A scanning platform hangs in its frame on metal leaves and rings after each turn of the scan. Soft pieces across the gap between them should take out some of that ringing.

- Each piece sits in an upright window 7 mm long and 1.8 mm wide, with the frame on one long side and the platform on the other. In four windows, half of the platform's side is set back by 0.1 mm.
- The platform moves 0.1 mm across the window and 0.1 mm along it. Contact must hold on both sides throughout.
- All eight together may add no more than a tenth to the platform's stiffness of 1.4 N/µm.
- Vacuum to 10⁻⁶ mbar, 15 to 40 °C, baked at 80 °C.
- 400 pieces a year.

Fluoroelastomer damps well and gives off little gas once washed and baked in vacuum. The block is 2 mm thick for a 1.8 mm window, a squeeze of 10%. When the window opens by 0.1 mm, half of that squeeze is left, or none where the wall is set back, so glue on both faces secures the contact.

Rubber squeezed on one side has to bulge on another. The length of 6.7 mm leaves 0.15 at each end of the window, and top and bottom are free.

The height is only 1.2 mm, to keep the piece soft. With a modulus of about 2.5 MPa, 2.5 × 6.7 × 1.2 / 2 gives 10 N/mm. Eight of them add at most 0.08 N/µm, about 6% of the platform's stiffness. This takes a soft grade of about 50 Shore A, and the strip must be ordered so: the common 75 Shore A has about 7 MPa and could add 0.22 N/µm, or 16%.

A plain block needs no mould: it is knife-cut from extruded strip.

CAD program (build123d, mm):

```python
"""Damper."""

from build123d import *

DAMPER_L = 6.7
DAMPER_H, DAMPER_T = 1.2, 2

with BuildPart() as damper:
    Box(DAMPER_L, DAMPER_H, DAMPER_T)

result = damper.part
```
